The right wing of a tailless drone is steered by one hinged flap, which swings 25 degrees each way. Take the middle hinge as datum, in mm, with x outward along the hinge. The flap fills a gap from x = -240 to 248 and ends 44 behind the hinge, in line with the wing's trailing edge. Both ends of the gap slant 2.5 degrees from square to the hinge, outward toward the rear. The wing is about 10 thick at the hinge, and its skins stop 4 ahead of it. A 3 mm rod runs the whole length and is drawn out endways for service. At x = 0 it passes a fixed eye, 7 across and 5 wide, and beside that a bush 4.5 x 5 belongs in the flap. A 2 mm thick horn with a tab 14 long, which starts 4.5 behind the hinge and reaches 1 above it, is bonded in from below at x = 9; its pin, 18 under the hinge, takes up to 56 N. Air loads reach 0.26 N·m. Make 60 a year, as light as possible.

The flap is a hollow wedge in sintered PA12 with 0.8 mm walls. A solid one would be much heavier, and a hollow moulding would need a tool that 60 a year don't repay.

Its front is a 5 mm radius about the hinge, which matches the wing's thickness and keeps the gap under the skins constant as it swings. It tapers to 1.6 mm at the trailing edge.

The servo's force enters at the horn, so the flap stays solid from x = -5.5 to 13. That block holds the horn's slot, the bush, and a 5.6 mm wide gap for the fixed eye. The ends are solid for 7 mm, and a 4.4 mm hole through each lets the powder out.

The rod's bore is 3.3 mm, so the rod draws out freely. The flap is about 484 mm long, with some 2 mm free at each end for growth, and is laid out corner to corner for the sintering chamber.

The part in FreeCAD (millimetres):

```python
"""Right elevon. It is drawn about the middle hinge, with x outward along the hinge, y aft and z up;
the result is then turned 48 degrees about y, outer end up, as it lies in the sintering chamber."""

import math
import FreeCAD as App
import Part
from FreeCAD import Vector

ROOT_TRAIL = 214
TRAIL_SWEEP = 2.5
TIP_X = 948
ELEVON_X, HINGE_X, ELEVON_CHORD, ELEVON_R, ELEVON_GAP, ELEVON_WALL = 460, 700, 44, 5, 2, 0.8
HINGE_D = 3
KNUCKLE_D = 7
KNUCKLE_W = 5
BUSH_D, BUSH_X = 4.5, 2.8  # in the knuckle, and in the elevon beside the horn
HORN_X = 9
HORN_T = 2
PLAY = 0.15  # on each side, round the hinge rod and in the bonded seats of sintered pieces; a jig holds the parts while they cure


def tan(degrees):
    return math.tan(math.radians(degrees))


def block(x0, x1, y0, y1, z0, z1):
    return Part.makeBox(x1 - x0, y1 - y0, z1 - z0, Vector(x0, y0, z0))


DIAGONAL = App.Placement(Vector(0, 0, 0), App.Rotation(Vector(0, 1, 0), -48))


def trail_y(x):
    return ROOT_TRAIL + x * tan(TRAIL_SWEEP)


def hinge_y(x):
    return trail_y(x) - ELEVON_CHORD


HINGE = App.Placement(Vector(HINGE_X, hinge_y(HINGE_X), 0), App.Rotation(Vector(0, 0, 1), TRAIL_SWEEP))


def rod(radius, x0, x1, y=0):
    """A cylinder along the span."""
    return Part.makeCylinder(radius, x1 - x0, Vector(x0, y, 0), Vector(1, 0, 0))


def round_ended(points, nose, x0, x1):
    """A prism along the span; its (y, z) outline is closed by an arc through nose."""
    corners = [Vector(x0, y, z) for y, z in points]
    arc = Part.Arc(corners[-1], Vector(x0, *nose), corners[0]).toShape()
    outline = Part.Wire(Part.makePolygon(corners).Edges + [arc])
    return Part.Face(outline).extrude(Vector(x1 - x0, 0, 0))


HORN_ROOT = (4.5, 14, 1)  # the horn's tab: from y, long, up to z


def elevon():
    def wedge(inset, length, x0, x1):
        r, end = ELEVON_R - inset, ELEVON_R - inset - (ELEVON_R - 0.8) * length / ELEVON_CHORD
        return round_ended([(0, r), (length, end), (length, -end), (0, -r)], (-r, 0), x0, x1)

    # the ends lie square to the aircraft's span, not to the hinge
    middle = hinge_y(HINGE_X)
    span = block(ELEVON_X + ELEVON_GAP, TIP_X - ELEVON_GAP, middle - 100, middle + 100, -20, 20)
    first, last = ELEVON_X - HINGE_X + 9, TIP_X - HINGE_X - 9
    body = wedge(0, ELEVON_CHORD, -260, 260).common(span.transformed(HINGE.inverse().toMatrix()))

    for start, end in ((first, -KNUCKLE_W / 2 - 3), (HORN_X + 4, last)):
        body = body.cut(wedge(ELEVON_WALL, ELEVON_CHORD - 6, start, end))

    body = body.cut(rod(HINGE_D / 2 + PLAY, -260, 260))
    body = body.cut(rod(BUSH_D / 2 + PLAY, 0, BUSH_X + KNUCKLE_W))

    # the knuckle's slot, open forward
    r, half = KNUCKLE_D / 2 + 0.4, (KNUCKLE_W + 0.6) / 2
    body = body.cut(round_ended([(0, r), (-10, r), (-10, -r), (0, -r)], (r, 0), -half, half))

    for x in (first, last):
        body = body.cut(rod(2.2, x - 12, x + 12, 7))

    body = body.cut(block(HORN_X - HORN_T / 2 - PLAY, HORN_X + HORN_T / 2 + PLAY,
                          HORN_ROOT[0] - PLAY, sum(HORN_ROOT[:2]) + PLAY, -8, HORN_ROOT[2]))
    return body.removeSplitter()


result = elevon().transformed(DIAGONAL.toMatrix())
Part.show(result)
```
